On each of a robot arm's two carbon tubes, 46 mm in diameter, a small housing must hold a motor driver of 44 × 26 × 7 mm outside the tube, with its leads passing through a 20 mm hole in the tube wall below it. The driver hangs from a separate lid that meets the housing 35 mm above the tube's axis, and its socket reaches down to 32. One 6 mm and one 2.5 mm cable leave along the tube through sealing grommets in 9 and 4.5 mm holes. It sees rain and knocks but carries no load, and 40 are made a year.

Forty a year do not pay for a mould, and a saddle on a round tube is awkward to mill. The pod is printed in PA12 powder, which gives the curve, the cavity and the cable holes in one step.

The body is 76 × 38 mm, and its underside is a 46.1 mm arc that is bonded to the tube. The skirts stop 15 mm above the tube's axis, where they still end in a 1.5 mm land; carried lower, they would run out to a feather edge.

The cavity is 58 × 30 mm, open under the whole driver, and takes its socket and the leads. Toward the cable end a narrower channel reaches on, so that the wall there is 3 mm thick and suits the grommets. The solid ends take four tapping screws for the lid, in 2.3 mm holes. The nylon is left without a coating.

The model, in build123d:

```python
"""Driver pod. A saddle on the tube, which lies along X; its skirts end in a land of 1.5."""

import math
from functools import partial
from build123d import *

TUBE_D = 46
POD_L = 76
POD_SKIRT = 15
POD_SEAM = 35
POD_OUTLET, POD_INLET = (-4, 29), (6, 29)  # trunk and encoder lead
POD_SCREWS = [(x, y) for x in (-33, 33) for y in (-13.5, 13.5)]
GROMMET = {2.5: 4.5, 5: 8, 6: 9, 7: 10}  # hole by the cable's diameter


def disc(d, *centres):
    with BuildSketch() as sketch:
        with Locations(*(centres or [(0, 0)])):
            Circle(d / 2)
    return sketch.sketch


def slab(u0, u1, v0, v1, r=0, bevel=0):
    with BuildSketch() as sketch:
        with Locations(((u0 + u1) / 2, (v0 + v1) / 2)):
            Rectangle(abs(u1 - u0), abs(v1 - v0))
        if r:
            fillet(sketch.vertices(), r)
        if bevel:
            chamfer(sketch.vertices(), bevel)
    return sketch.sketch


AXES = {"X": Vector(1, 0, 0), "Y": Vector(0, 1, 0), "Z": Vector(0, 0, 1)}


def spot(point, at, axis):
    u, v = point
    return Vector({"X": (at, u, v), "Y": (u, at, v), "Z": (u, v, at)}[axis])


def facing(point, at, way=1, axis="Z"):
    """A place on a face across the axis, with its Z along (way = 1) or against (way = -1) that axis."""
    return Plane(spot(point, at, axis), x_dir=AXES["Y" if axis == "X" else "X"], z_dir=AXES[axis] * way).location


def pad(sketch, start, end, axis="Z", mode=Mode.ADD):
    place = facing((0, 0), start, -1 if axis == "Y" else 1, axis)
    extrude((place * sketch).faces(), end - start, dir=AXES[axis], mode=mode)


pocket = partial(pad, mode=Mode.SUBTRACT)


def spun(profile):
    """A solid of revolution about Z from corners (diameter, z) or (diameter, z, chamfer)."""
    corners = [Vector(p[0] / 2, 0, p[1]) for p in profile]
    points = []
    for k, (corner, given) in enumerate(zip(corners, profile)):
        neighbours = corners[k - 1], corners[(k + 1) % len(corners)]
        points += [corner + (n - corner).normalized() * given[2] for n in neighbours] if len(given) > 2 else [corner]
    return Solid.revolve(Face(Wire.make_polygon(points)), 360, Axis.Z)


def sink(profile, points, face, depth, axis, frame=Location()):
    """Cuts a hole of that profile at each point, from the face toward the sign of depth."""
    tool = spun(profile)
    add([frame * facing(p, face, math.copysign(1, depth), axis) * tool for p in points], mode=Mode.SUBTRACT)


def holes(points, d, face, depth, axis="Z", **where):
    sink([(0, 0), (d, 0), (d, abs(depth)), (0, abs(depth))], points, face, depth, axis, **where)


half = POD_L / 2
with BuildPart() as pod:
    pad(slab(-half, half, -19, 19) - slab(9 - half, half - 9, -15, 15) - slab(0, half - 3, -9, 9), POD_SKIRT, POD_SEAM)
    pocket(disc(TUBE_D + 0.1), -half, half, "X")
    holes([POD_OUTLET], GROMMET[6], half, -3, "X")
    holes([POD_INLET], GROMMET[2.5], half, -3, "X")
    holes(POD_SCREWS, 2.3, POD_SEAM, -9)

result = pod.part
```
